A bottle of 35% peroxide stands on a weighing pan, and any leak must be caught below it without touching the pan.

Datum: the bottle's axis and the top of the load cell's arm. Screw heads stand 6 mm above the arm. A 20 mm stem rises to the pan, which is 159 mm across with its underside at 34 mm. The bottle is 160 mm across and is lowered in from above. A bought diaphragm seals the stem; it needs a collar 44 mm across and 6 mm high, and its 33 mm fold hangs inside.

Above is an ABS niche with a 174 mm hole. Its underside is at 64 mm in front, climbs 3° to the rear and curves up at the sides and the back, so that the edge of the hole lies at 83 mm at the sides and 86 mm at the back. Its flange stands 88.4 mm in front of the axis. Behind the front panel sits the nut of a socket, 30 mm across flats, which reaches to 81 mm from the axis; its top is at 20 mm with a flat up and at 22 mm with a corner up. A 12 mm outlet fits 45 mm to the right and 28 mm behind. 120 a year.

The hard part is the joint with the niche, whose underside slopes and curves. Printing gives that shape without a tool, and 120 a year would not repay one. ABS is chosen because it bonds to the ABS niche. The wall is solid; whether its layers hold peroxide has to be tested.

Inside, the well is 168 mm across, which leaves 4 mm round the bottle. It opens to 174 mm at the top, so the bottle finds its way in. The floor lies at 21 to 24 mm, between the arm's screws and the pan. A corner of the socket's nut can stand 1.3 mm higher than the floor's underside, and a nut doesn't always come tight with a flat on top. So the floor's edge is bevelled, 8 mm in and 10 mm up, and the nut clears it by 0.9 mm however it is turned. A collar with a 34 mm bore takes the diaphragm, and a 12 mm hole takes the outlet.

The rim swells to 200 mm for a broad bond and is cut to the niche's underside and flange, with 0.1 mm for the adhesive. It keeps its 200 mm up to 86 mm, then leans in and ends against the niche, at 94 mm at the back. A rim 12 mm lower would end too soon where the niche curves up: the bond would be only 0.7 mm wide at the back and 2.7 mm at the sides, and peroxide that runs down there could leak out. At this height the rim is bonded over 10 mm at the back and 11 mm at the sides. Its lower side leans at 45°, so it prints upright without support.

The part in FreeCAD (millimetres):

```python
"""Well. Closes the niche below the bottle. Its mouth is a funnel, and what is spilt leaves by the drain.

The origin is on the floor under the middle of the cabinet, with the front toward -y: the bottle's axis is at x = 0, y = -178, and the top of the load cell's arm at z = 344.
"""

import math
import FreeCAD as App
import Part
from FreeCAD import Vector

SKIN = 1.21


def tan(degrees):
    return math.tan(math.radians(degrees))


HALF_DEPTH = 270
NICHE_R, NICHE_FLOOR, NICHE_TOP, NICHE_CORNER, NICHE_EDGE = 105, 404, 785, 50, 6
NICHE_DEPTH = 182
NICHE_BACK_R = 32
NICHE_DRAFT = 3
NICHE_WALL = 2.4
NICHE_Y = -HALF_DEPTH + SKIN
BOTTLE_Y = -178
WELL_D, WELL_MOUTH = 168, 174
WELL_Z, WELL_WALL, WELL_EDGE, WELL_FUNNEL, BOND_LINE = 365, 3, 10, (398, 408), 0.1  # the floor's edge is bevelled to clear a socket's nut
WELL_RIM, WELL_RIM_Z, WELL_LIP, WELL_TOP = 13, (404, 430), 1, 442  # leans in above, so that it meets the niche with a blunt edge
COLLAR_D, COLLAR_BORE, COLLAR_H = 44, 34, 6
DRAIN_AT = (45, -150)
DRAIN_D = 12


def turned(corners):
    """A solid of revolution about z, from corners (radius, z)."""
    points = [Vector(radius, 0, z) for radius, z in corners]
    face = Part.Face(Part.makePolygon(points + points[:1]))
    return face.revolve(Vector(0, 0, 0), Vector(0, 0, 1), 360)


def niche_outline(y, inset):
    """The niche's rounded outline at depth y, moved inward by an inset."""
    low, high = NICHE_CORNER, NICHE_R - 2
    # centre x, centre z, radius and start angle of each corner
    corners = [
        (-NICHE_R + low, NICHE_FLOOR + low, low - inset, 180),
        (NICHE_R - low, NICHE_FLOOR + low, low - inset, 270),
        (NICHE_R - high, NICHE_TOP - high, high - inset, 0),
        (-NICHE_R + high, NICHE_TOP - high, high - inset, 90),
    ]
    arcs = []
    for x, z, radius, start in corners:
        angles = [math.radians(start + turn) for turn in (0, 45, 90)]
        arcs.append([Vector(x + radius * math.cos(a), y, z + radius * math.sin(a)) for a in angles])
    edges = []
    for arc, following in zip(arcs, arcs[1:] + arcs[:1]):
        edges.append(Part.Arc(*arc).toShape())
        edges.append(Part.LineSegment(arc[2], following[0]).toShape())
    return Part.Wire(edges)


def niche_form(skin):
    """The room of the niche on a slab, grown by a skin: the forming tool when the skin is 0."""
    front = NICHE_Y + skin
    back = front + NICHE_DEPTH
    inset = NICHE_EDGE - skin + skin * tan(NICHE_DRAFT)
    room = Part.makeLoft([niche_outline(front, inset), niche_outline(back, inset + NICHE_DEPTH * tan(NICHE_DRAFT))], True, True)
    back_edges = [e for e in room.Edges if abs(e.CenterOfMass.y - back) < 1e-3]
    room = room.makeFillet(NICHE_BACK_R + skin, back_edges)

    slab = Part.makeBox(2 * NICHE_R + 100, 20, NICHE_TOP - NICHE_FLOOR + 100, Vector(-NICHE_R - 50, front - 20, NICHE_FLOOR - 50))
    form = room.fuse(slab).removeSplitter()
    mouth_edges = [
        e for e in form.Edges
        if abs(e.CenterOfMass.y - front) < 1e-3
        and abs(e.CenterOfMass.x) < NICHE_R
        and NICHE_FLOOR < e.CenterOfMass.z < NICHE_TOP
    ]
    return form.makeFillet(NICHE_EDGE - skin, mouth_edges)


WELL_FLOOR = WELL_Z + WELL_WALL

r, mouth, outer = WELL_D / 2, WELL_MOUTH / 2, WELL_D / 2 + WELL_WALL
rim = mouth + WELL_RIM
collar = [(COLLAR_BORE / 2, WELL_Z), (COLLAR_BORE / 2, WELL_FLOOR + COLLAR_H), (COLLAR_D / 2, WELL_FLOOR + COLLAR_H), (COLLAR_D / 2, WELL_FLOOR)]
inside = [(r - WELL_EDGE / 1.25, WELL_FLOOR), (r, WELL_FLOOR + WELL_EDGE), (r, WELL_FUNNEL[0]), (mouth, WELL_FUNNEL[1]), (mouth, WELL_TOP)]
outside = [(mouth + WELL_LIP, WELL_TOP), (rim, WELL_RIM_Z[1]), (rim, WELL_RIM_Z[0]), (outer, WELL_RIM_Z[0] - WELL_RIM), (outer, WELL_Z + WELL_EDGE), (outer - WELL_EDGE / 1.25, WELL_Z)]

well = turned(collar + inside + outside).translated(Vector(0, BOTTLE_Y, 0))
well = well.cut(niche_form(NICHE_WALL + BOND_LINE))
well = well.cut(Part.makeCylinder(DRAIN_D / 2, WELL_WALL, Vector(*DRAIN_AT, WELL_Z)))

result = well.removeSplitter()
Part.show(result)
```
